Two planetary stages, 5:1 each, sit one behind the other in a hand tool. Please design one planet that serves both stages, three to a stage.

- Suns: 12 teeth, module 0.4, pressure angle 20 degrees, profile shift +0.2.
- Ring: 48 inside teeth cut for a planet shift of −0.2, tips on 18.6 mm, roots on 20.1 mm.
- Pins: hardened and ground, 3 mm m6, on a radius of 6 mm round the sun's axis.
- Axial room: at least 6.2 mm between flat steel faces.

The slow stage delivers 1.5 Nm through its three pins, which is 83 N a pin. In the fast stage a planet turns on its pin at about 15,300 rpm. Both stages are packed with lithium grease with MoS2. The tool runs 1 s in every 4. With 4,000 tools a year, that makes 24,000 planets.

Ring and sun settle the teeth: (48 − 12)/2 = 18. The −0.2 shift offsets the sun's +0.2 and keeps the 6 mm centre distance. The tips come to 7.84 mm.

At 24,000 a year a needle bearing in each gear would cost more than the gear, and there is hardly room for one. A plain bore on the hard pin is enough: 83 N over 3 by 6 mm is 4.6 MPa. The bore is 3.05 mm, which leaves about 0.045 mm for grease, and 1.5 mm of rim remains under the tooth roots.

The width is 6 mm, so the gear has at least 0.2 mm of end play in its room.

At full load the teeth see a contact pressure of about 750 MPa against the sun. I therefore hob them in 16MnCr5 and case-harden them to 58 HRC. A case of 0.1 mm leaves the small teeth a tough core. After hardening only the bore is honed, to its 3.05 mm. The teeth stay as hobbed, because grinding them would take off much of so thin a case.

The model, in build123d:

```python
"""Planet."""

import math
from build123d import *

BASE = (Align.CENTER, Align.CENTER, Align.MIN)
MODULE, PRESSURE_ANGLE, SHIFT, BACKLASH = 0.4, 20, 0.2, 0.03
PLANET_TEETH = 18
PLANET_W = 6
PLANET_BORE = 3.05


def polar(radius, angle):
    return radius * math.cos(math.radians(angle)), radius * math.sin(math.radians(angle))


def tooth_points(teeth, shift, root_d, tip_d, thinner):
    """One involute flank from root to tip, as (radius, degrees from the tooth's middle)."""
    alpha, pitch_r = math.radians(PRESSURE_ANGLE), MODULE * teeth / 2
    base_r = pitch_r * math.cos(alpha)
    half = (MODULE * (math.pi / 2 + 2 * shift * math.tan(alpha)) - thinner) / (2 * pitch_r) + math.tan(alpha) - alpha
    start = max(root_d / 2, base_r)
    radii = [start, (start + tip_d / 2) / 2, tip_d / 2]
    flank = [(r, math.degrees(half - math.tan(math.acos(base_r / r)) + math.acos(base_r / r))) for r in radii]
    return [(root_d / 2, flank[0][1])] * (root_d / 2 < base_r) + flank


def toothed(teeth, flank, first=0):
    """The outline of a gear whose first tooth stands at that angle."""
    with BuildSketch() as outline:
        with BuildLine():
            for k in range(teeth):
                middle = first + k * 360 / teeth
                up, down = ([polar(r, middle + way * a) for r, a in flank] for way in (-1, 1))
                for side in (up, down):
                    ThreePointArc(*side[-3:])
                    if len(side) > 3:
                        Line(*side[:2])
                Line(up[-1], down[-1])
                Line(down[0], polar(flank[0][0], middle + 360 / teeth - flank[0][1]))
        make_face()
    return outline.sketch


def gear(teeth, shift, first=0):
    root_d, tip_d = MODULE * (teeth - 2.5 + 2 * shift), MODULE * (teeth + 2 + 2 * shift)
    return toothed(teeth, tooth_points(teeth, shift, root_d, tip_d, BACKLASH), first)


with BuildPart() as part:
    extrude(gear(PLANET_TEETH, -SHIFT, 180 / PLANET_TEETH), PLANET_W, dir=(0, 0, 1))
    Cylinder(PLANET_BORE / 2, PLANET_W, align=BASE, mode=Mode.SUBTRACT)

result = part.part
```
